A plain bearing for the pinion in the lid of a hand-cranked spin dryer.

- Shaft: acetal, 16.0 mm at the top, narrowing downward by 0.6 degrees a side. The pinion wheel above it must run 2 mm over the lid's floor.
- From the wheel's underside to the plate fixed on the shaft's lower end it is 36.8 mm. The shaft must keep some end play, dry or soaked.
- Seat in the lid: a through bore, 20.1 mm at the floor, with the same taper, and a keyway 3.2 mm wide and 2.1 mm deep that reaches 11.4 mm from the axis.
- Tooth load: up to 119 N sideways, just above the bearing.
- Speed: 400 rpm, both ways.
- Splashed with water and detergent up to 50 °C; no grease.
- 50,000 a year.

The shaft is acetal, which runs badly on itself, so the bush is PA6. The price is that PA6 grows in water, by about 2.4% when soaked.

That settles the length. At 35.5 mm the shaft has 1.3 mm of end play dry; soaked, the bush grows 0.85 mm and leaves about 0.45 mm. A 36 mm bush would use up its 0.8 mm and jam.

The bore is 16.2 mm and tapers with the shaft, so the 0.2 mm of clearance is the same all the way down and the core pin draws freely. Soaked, the tight seat makes the wall grow inward and takes up much of that clearance, so the fit is to be tested wet. A chamfer at the top leads the shaft in. The wall is 2 mm.

A 24 mm flange, 2 mm thick, carries the wheel at its height over the floor. Under it a 3 mm key stops the bush from turning. The body is 0.1 mm tight in the lid; mouldings can scatter more than that, so flange and key do the real holding.

CAD program (CadQuery, mm):

```python
"""Pinion bush."""

from math import radians, tan
import cadquery as cq

THIN = 2
DRAFT = 0.6  # degrees on ribs, bosses and bores
CLOSE = 0.2
SHAFT_D = 16
PINION_BUSH = (SHAFT_D, 36, 24)
SWELL = 0.5  # the pinion's nylon bush is moulded so much shorter, as it grows in the wet
DRY_BUSH = (SHAFT_D, PINION_BUSH[1] - SWELL, PINION_BUSH[2])


def lean(height, angle=DRAFT):
    return abs(height) * tan(radians(angle))


def cone(d, z0, z1, draft=DRAFT):
    """A boss or a bore, d across at z0, which narrows by its draft toward z1."""
    return cq.Workplane(
        obj=cq.Solid.makeCone(
            d / 2,
            d / 2 - lean(z1 - z0, draft),
            abs(z1 - z0),
            cq.Vector(0, 0, z0),
            cq.Vector(0, 0, z1 - z0),
        )
    )


def bush_body(size):
    """The outside of a flanged bush, whose top is at z = 0, with the key that keeps it from turning."""
    d, length, flange = size
    outside = d + CLOSE + 2 * THIN
    x0, x1 = d / 2 + 1, outside / 2 + 1.2
    key = (
        cq.Workplane("YX", origin=((x0 + x1) / 2, 0, -THIN))
        .rect(3, x1 - x0)
        .extrude(THIN, taper=DRAFT)
    )
    return cone(flange, -THIN, 0).union(cone(outside, -THIN, -length)).union(key)


size = DRY_BUSH

result = (
    bush_body(size)
    .cut(cone(size[0] + CLOSE, 0, -size[1]))
    .cut(cone(size[0] + 1.2, 0, -1, 45))
)
```
